The closed end of a small outrunner's rotor joins the shaft to the magnet ring and lets cooling air through, at 45,000 rpm and up to 3.4 mN m. With the ring's top edge as datum, the ring is 10.5 mm outside and 9.4 mm in the bore; twelve magnets, 1.8 mm wide and 0.5 mm thick, stand against that bore with their tops 0.6 mm below the datum and must be evenly spaced; a ground 1.0 mm shaft passes through the middle; a 1.9 mm thrust washer runs against the underside at the datum; and a propeller rests on top, 1.6 mm up, on a boss 2.9 mm across. The stator below, 8 mm across, comes within 1.1 mm of the datum, its coils, out to 3.5 mm radius, within 0.35 mm, and 200,000 caps are needed a year.

Shaft bore and ring seat must run true to each other, or the rotor shakes and the air gap closes. Both are therefore turned in one chucking, from 6061 aluminium, which is light and does not short the magnets' field as steel would.

A spigot of 9.38 mm, 1 mm long, centres the ring. It is hollowed to 8.3 mm to clear the stator and its coils. Twelve pockets milled 0.4 mm deep into its end, each 1.84 mm wide, space the magnets while the glue sets.

The web is 0.8 mm thick, with six 2 mm holes for the air. A 3 mm hub rises to 1.6 mm, seats the propeller and doubles the length of the press fit. The 0.98 mm bore grips the shaft: at 100 MPa and a friction of 0.1, over the 1.5 mm above its lead-in, it holds 100 × π × 1.5 × 0.1 × 0.5 = 23.6 N mm, against 3.4 needed.

The part in build123d (millimetres):

```python
"""Bell cap."""

from build123d import *

UP = (Align.CENTER, Align.CENTER, Align.MIN)
BORE_LEAD_IN = 0.1
POLES = 12
MAGNET_W = 1.8
GLUE_GAP = 0.02
BELL_D = 10.5
RING_TOP = 6.3
RING_WALL = 0.55  # the iron behind the magnets carries half of each pole's flux, at under 1.7 T
RING_BORE = BELL_D - 2 * RING_WALL
CAP_SPIGOT = 1
CAP_RIM = 0.8
CAP_TOP = 7.9
CAP_HUB_D = 3
CAP_RECESS_D = 8.3
CAP_EDGE = 0.2
POCKET_W, POCKET_DEPTH = MAGNET_W + 2 * GLUE_GAP, 0.4  # twelve pockets in the cap's spigot space the magnets
CAP_WINDOWS, CAP_WINDOW_D, CAP_WINDOW_PCD, CAP_BORE = 6, 2, 5.7, 0.98  # the bore is 0.02 under the 1.0 shaft, for the press fit


def outline(points, radius=0.0, plane=Plane.XY):
    """A face through points, with rounded corners."""
    with BuildSketch(plane) as sketch:
        with BuildLine():
            Polyline(points, close=True)
        make_face()
        if radius:
            fillet(sketch.vertices(), radius)
    return sketch.sketch


def cap_profile():
    """The bell cap's half section as (radius, height above the ring), from the bore's top round the outside to the bore's foot."""
    top, spigot = CAP_TOP - RING_TOP, (RING_BORE - GLUE_GAP) / 2
    return [(CAP_BORE / 2, top), (CAP_HUB_D / 2, top), (CAP_HUB_D / 2, CAP_RIM), (BELL_D / 2 - CAP_EDGE, CAP_RIM), (BELL_D / 2, CAP_RIM - CAP_EDGE),
            (BELL_D / 2, 0), (spigot, 0), (spigot, -CAP_SPIGOT), (CAP_RECESS_D / 2, -CAP_SPIGOT), (CAP_RECESS_D / 2, 0),
            (CAP_BORE / 2 + BORE_LEAD_IN, 0), (CAP_BORE / 2, BORE_LEAD_IN)]


with BuildPart() as cap:
    revolve(outline(cap_profile(), plane=Plane.XZ), Axis.Z)
    with PolarLocations(CAP_WINDOW_PCD / 2, CAP_WINDOWS):
        Hole(CAP_WINDOW_D / 2)
    with Locations((0, 0, -CAP_SPIGOT)):
        with PolarLocations(RING_BORE / 2, POLES):
            Box(2 * POCKET_W, POCKET_W, POCKET_DEPTH, align=UP, mode=Mode.SUBTRACT)

result = cap.part
```
